Servo motor shaft, 5,000 a year. Datum: the motor's mounting face; positive towards the driven end.

- Spline DIN 5480 W30 × 0.75 × 38, from 75 back to 20, with an M10 centre thread.
- Seal lip on 45 mm diameter, −8 to −15.
- Front bearing: bore 45, −17 to −42.
- Rotor core with end plates: bore 50, pressed on from behind, −44 to −204.
- Brake hub: bore 35, −204.5 to −251, key 10 × 8 × 32, 60 N·m.
- Rear bearing: bore 30, −251 to −267, then a 0.5 shim and a 1.5 circlip.
- Resolver: bore 17, −274.5 to −292.5, with a 3 mm spacer before it and an M15 × 1 nut, 5 thick, behind.

The room inside the housing ends at −301. Peak torque is 150 N·m, with 2500 N sideways at 47.5, turning at 3000 rpm.

Every seat is round and steps down from a collar, so the shaft is turned from bar at both ends. 42CrMo4 gives a tough core, and the driven end is induction hardened for the spline. The hardening runs on over the 45 mm surface to −16, at 55 HRC or more, because the seal lip rubs there at 7 m/s. Seats and tooth tips are ground between centres. Each end has a 60° centre hole for this: 14 mm across its mouth at the splined end, ahead of the M10 thread, and 6.7 mm at the rear (DIN 332 A 3.15). With a hole in the splined end alone, the rear seats would need a second clamping in a chuck, which can put them out of true by several hundredths of a millimetre.

The collar is 54 mm across and 2 mm wide. The front bearing stops against one side of it and the rotor against the other. Behind it the seats fall from 50.04 to 35, 30 and 17 mm, so each piece slides freely over the smaller ones. The seal runs on the same ground 45 mm surface as the bearing.

The brake's seat ends 0.5 mm short of the hub's rear face, so the rear bearing clamps the hub, not the shaft's step.

The weakest place is the 28 mm land behind the spline. Bending there is 2500 × 47.5 N·mm, or 55 MPa, and torque adds 35 MPa of shear. A 2 mm radius eases the step to the 38 mm shoulder. The shaft ends at −299, 2 mm clear of the housing.

The model, in FreeCAD:

```python
"""Shaft."""

import FreeCAD as App
import Part
from FreeCAD import Vector
from math import acos, cos, degrees, pi, radians, sin, tan

FILLET = 2
LEAD = 0.5
PRESS_FIT = 0.04
BEARING_FIT, SLIDING_FIT = 0.015, 0.02  # m5 in the bearings' inner rings, g6 in the hubs
PITCH = {3: 0.5, 4: 0.7, 5: 0.8, 8: 1.25, 10: 1.5}
TAP_DRILL = {3: 2.5, 4: 3.3, 5: 4.2, 8: 6.8, 10: 8.5}
THREAD_DEPTH = {3: 7.5, 4: 8, 5: 11, 8: 18, 10: 22}
STACK = 156
STACK_Z = -46
STACK_END = STACK_Z - STACK
PLATE_T = 2
SHAFT_OUT, SPLINE_L, LAND_D, SHOULDER_D, SHOULDER_L, CENTRE_MOUTH = 75, 55, 28, 38, 7, 14


class SPLINE:  # DIN 5480 W30 x 0.75 x 38, centred on its flanks
    d = 29.85
    root = 28.1
    module = 0.75
    teeth = 38
    angle = 30
    shift = 0.45
    backlash = 0.03


class FRONT_BEARING:  # 6309, z at its rear face; 25000 h with 2500 N on the spline at 3000 rpm
    bore = 45
    z = -42


COLLAR_D, CORE_SEAT, SHAFT_LEAD = 54, 50, 0.5


class BRAKE:
    l = 46.5
    bore = 35
    z = STACK_END - PLATE_T - 0.5


class KEY:  # DIN 6885 A
    w = 10
    h = 8
    l = 32
    depth = 5
    z = BRAKE.z - BRAKE.l / 2


class REAR_BEARING:  # 6206
    bore = 30
    z = BRAKE.z - BRAKE.l - 16


SHIM = 0.5
CLIP_T, CLIP_GROOVE, CLIP_GROOVE_W = 1.5, 28.6, 1.6  # DIN 471
CLIP_Z = REAR_BEARING.z - SHIM - CLIP_T
TAIL_Z = CLIP_Z - 2.5
SPACER_L = 3


class RESOLVER:
    bore = 17
    l = 18
    z = TAIL_Z - SPACER_L


class NUT:  # DIN 981 KM2
    thread = 15
    h = 5
    z = RESOLVER.z - RESOLVER.l


SHAFT_END = NUT.z - NUT.h - 1.5


class REAR_CENTRE:  # DIN 332 A 3.15, for grinding between centres
    d = 3.15
    mouth = 6.7
    depth = 5.9


ORIGIN, AXIS = Vector(0, 0, 0), Vector(0, 0, 1)


def lean(depth, angle):
    return abs(depth) * tan(radians(angle))


def polar(r, angle):
    return r * cos(radians(angle)), r * sin(radians(angle))


def drill_depth(thread):
    return THREAD_DEPTH[thread] + 3 * PITCH[thread]


def half_section(*corners):
    """(radius, z) corners, to be revolved about Z."""
    points = [Vector(r, 0, z) for r, z in corners]
    return Part.Face(Part.makePolygon(points + points[:1]))


def tapped_hole(thread):
    """A blind thread with its drilled run-out, along -Z."""
    core, deep, drilled = TAP_DRILL[thread] / 2, THREAD_DEPTH[thread], drill_depth(thread)
    section = half_section((0, 0), (thread / 2, 0), (thread / 2, -deep), (core, -deep), (core, -drilled), (0, -drilled - lean(core, 20)))
    return section.revolve(ORIGIN, AXIS, 360)


def shaft_steps():
    """(diameter, from, to) from the drive end back. The seal runs on the front bearing's seat; the brake's seat ends short, so that the bearing clamps its hub."""
    neck = BRAKE.z - BRAKE.l + LEAD
    return [(SPLINE.d, SHAFT_OUT, SHAFT_OUT - SPLINE_L), (LAND_D, SHAFT_OUT - SPLINE_L, 0), (SHOULDER_D, 0, -SHOULDER_L),
            (FRONT_BEARING.bore + BEARING_FIT, -SHOULDER_L, FRONT_BEARING.z), (COLLAR_D, FRONT_BEARING.z, STACK_Z + PLATE_T),
            (CORE_SEAT + PRESS_FIT, STACK_Z + PLATE_T, BRAKE.z), (BRAKE.bore - SLIDING_FIT, BRAKE.z, neck),
            (REAR_BEARING.bore + BEARING_FIT, neck, TAIL_Z), (RESOLVER.bore - SLIDING_FIT, TAIL_Z, NUT.z + 3), (NUT.thread, NUT.z + 3, SHAFT_END)]


def shaft_profile():
    """Each step has a lead-in where it stands above its neighbour."""
    steps, corners = [(0, 0, 0), *shaft_steps(), (0, 0, 0)], []
    for before, (d, z0, z1), after in zip(steps, steps[1:], steps[2:]):
        r, lead = d / 2, SHAFT_LEAD
        run_out = (d - LAND_D) / 2 if after[0] == LAND_D else lead
        corners += [(r - lead, z0), (r, z0 - lead)] if before[0] < d else [(r, z0)]
        corners += [(r, z1 + run_out), (r - run_out, z1)] if after[0] < d else [(r, z1)]
    return list(dict.fromkeys(corners))


def spline_gap():
    """One involute tooth space, on the X axis."""
    s, pressure = SPLINE, radians(SPLINE.angle)
    pitch_r = s.module * s.teeth / 2
    space = s.module * (pi / 2 - 2 * s.shift * tan(pressure)) + s.backlash
    root, top = s.root / 2, s.d / 2 + 0.1

    def flank(r, side):
        roll = acos(pitch_r * cos(pressure) / r)
        x, y = polar(r, side * degrees(space / (2 * pitch_r) + tan(roll) - roll - tan(pressure) + pressure))
        return Vector(x, y, SHAFT_OUT)

    a, b = [[flank(r, side) for r in (root, (root + top) / 2, top)] for side in (1, -1)]
    return Part.Face(Part.Wire([
        Part.Arc(a[0], a[1], a[2]).toShape(),
        Part.LineSegment(a[2], b[2]).toShape(),
        Part.Arc(b[2], b[1], b[0]).toShape(),
        Part.LineSegment(b[0], a[0]).toShape(),
    ]))


def key_slot():
    """The keyway, open towards +Y."""
    y, r, half = BRAKE.bore / 2 - KEY.depth, KEY.w / 2, (KEY.l - KEY.w) / 2
    low, high = KEY.z - half, KEY.z + half
    slot = Part.Face(Part.Wire([
        Part.LineSegment(Vector(r, y, low), Vector(r, y, high)).toShape(),
        Part.Arc(Vector(r, y, high), Vector(0, y, high + r), Vector(-r, y, high)).toShape(),
        Part.LineSegment(Vector(-r, y, high), Vector(-r, y, low)).toShape(),
        Part.Arc(Vector(-r, y, low), Vector(0, y, low - r), Vector(r, y, low)).toShape(),
    ]))
    return slot.extrude(Vector(0, KEY.h, 0))


shaft = half_section((0, SHAFT_OUT), *shaft_profile(), (0, SHAFT_END)).revolve(ORIGIN, AXIS, 360)
# the land's corner at the shoulder
corner = [e for e in shaft.Edges if isinstance(e.Curve, Part.Circle)
          and abs(e.Curve.Radius - LAND_D / 2) < 1e-5 and abs(e.Curve.Center.z) < 1e-5]
shaft = shaft.makeFillet(FILLET, corner)

gap = spline_gap().extrude(Vector(0, 0, -SPLINE_L))
shaft = shaft.cut([gap.rotated(ORIGIN, AXIS, i * 360 / SPLINE.teeth) for i in range(SPLINE.teeth)])

# DIN 332 centre hole, M10
shaft = shaft.cut(tapped_hole(10).translated(Vector(0, 0, SHAFT_OUT)))
mouth_l = lean(CENTRE_MOUTH / 2, 60)
shaft = shaft.cut(Part.makeCone(0, CENTRE_MOUTH / 2, mouth_l, Vector(0, 0, SHAFT_OUT - mouth_l)))

# centre hole of the rear end, with the drill's tip
r, mouth, deep = REAR_CENTRE.d / 2, REAR_CENTRE.mouth / 2, SHAFT_END + REAR_CENTRE.depth
rear_centre = half_section((0, SHAFT_END), (mouth, SHAFT_END), (r, SHAFT_END + lean(mouth - r, 60)), (r, deep), (0, deep + lean(r, 30)))
shaft = shaft.cut(rear_centre.revolve(ORIGIN, AXIS, 360))

shaft = shaft.cut(key_slot())

clip_base = Vector(0, 0, CLIP_Z)
clip_groove = Part.makeCylinder(COLLAR_D / 2, CLIP_GROOVE_W, clip_base).cut(Part.makeCylinder(CLIP_GROOVE / 2, CLIP_GROOVE_W, clip_base))
shaft = shaft.cut(clip_groove)

result = shaft
Part.show(result)
```
